- Removable lid of a bench RF generator. It closes the RF shield and comes off for setting the coil inside.
- Datum: middle of the case's front bottom edge; x right, y back, z up, in mm.
- It rests on the end panels' flanges, top faces at z 103.48, from y 3.04 to 23.04 and from 240 to 260. They are tapped M3 at x 0 and ±166.5, y 15.04 and 248.
- Case sides: inner faces at x ±178.48, top edges at z 105.
- Front panel: back face at y 3.04, top edge at z 105.
- A self-adhesive spring strip, 175 × 7 mm, must bridge a 0.8 mm gap to each side.
- A third strip, on the partition, presses up at x 13, y 62.5 to 237.5.
- A safety switch's plunger at x −2, y 51.1 must be held down at z 103.48. Lifting the lid cuts the RF.
- IP20, at most 0.1 ohm to earth, room air.
- 300 a year.

The lid has to seal RF along both sides, yet still drop in by hand. It is laser cut from 1.52 mm galvanised steel and bent.

- **Plate:** 356.16 × 256.56 mm, which leaves 0.4 mm of play to each side wall and to the front panel. The front edge lies at y 3.44 for this. A plate 0.4 mm deeper would meet the panel at y 3.04 with no play, and powder on the edge or a slightly long sheet would make the lid bind.
- **Lips:** one along each side, reaching 10.76 mm below the top. Their outer faces stand 0.8 mm from the walls, the working gap of the spring strips. Below the bend 7.7 mm stays flat, enough for a 7 mm strip.
- **Lip length:** 209 mm, so each lip ends 4 mm short of the end panels' flanges. The plate is notched at the lip ends to free the bends.
- **Underside:** flat and unpierced over the plunger and the partition's strip, so both meet it at z 103.48.
- **Holes:** only six, countersunk for flush M3 screws. With no vents here, a dropped screw cannot fall in from above.
- **Finish:** grey powder, masked on the seams and under the strips, where bare zinc must conduct.

CAD program (build123d, mm):

```python
"""Cover."""

from build123d import *

DEPTH = 260
HEIGHT = 105
CASE_W = 360
PANEL_T, SHEET = 3.04, 1.52  # stock gauges
SCREW_X = 166.5
SCREW_INSET = 12
FLANGE, CORNER, COVER_PLAY = 20, 4, 0.4  # flange width, corner relief and play to each side wall and the front panel
FINGER_GAP = 0.8
SINK_M3 = (4.3, 6.3)
CUT = Mode.SUBTRACT
END_Y = (PANEL_T + SCREW_INSET, DEPTH - SCREW_INSET)
COVER_SCREWS = [Pos(x, y, HEIGHT) for y in END_Y for x in (-SCREW_X, 0, SCREW_X)]
LIP_X, COVER_Y = CASE_W / 2 - SHEET - FINGER_GAP, (PANEL_T + DEPTH) / 2


def folded(plane, path, width, t=SHEET, radius=None):
    """A bent strip along its middle line, half its width to each side of the plane."""
    with BuildPart() as strip:
        with BuildSketch(plane):
            with BuildLine():
                FilletPolyline(*path, radius=(radius or t) + t / 2)
            trace(line_width=t)
        extrude(amount=width / 2, both=True)
    return strip.part


x, z, y = LIP_X - SHEET / 2, HEIGHT - SHEET / 2, COVER_Y
lip = DEPTH - PANEL_T - 2 * (FLANGE + CORNER)  # the lips lap inside the walls
with BuildPart() as cover:
    with BuildSketch(Plane((0, y, HEIGHT))):
        with Locations((0, COVER_PLAY / 2)):  # only the front edge stands back
            Rectangle(CASE_W - 2 * (SHEET + COVER_PLAY), DEPTH - PANEL_T - COVER_PLAY)
        with Locations((-x, 0), (x, 0)):
            RectangleRounded(4.2 * SHEET, lip + 2 * SHEET, 0.5, mode=CUT)
    extrude(amount=-SHEET)
    add(folded(Plane.XZ.offset(-y), [(-x, z - 10), (-x, z), (x, z), (x, z - 10)], lip))
    with Locations(*COVER_SCREWS):
        CounterSinkHole(SINK_M3[0] / 2, SINK_M3[1] / 2, SHEET, 90)

result = cover.part
```
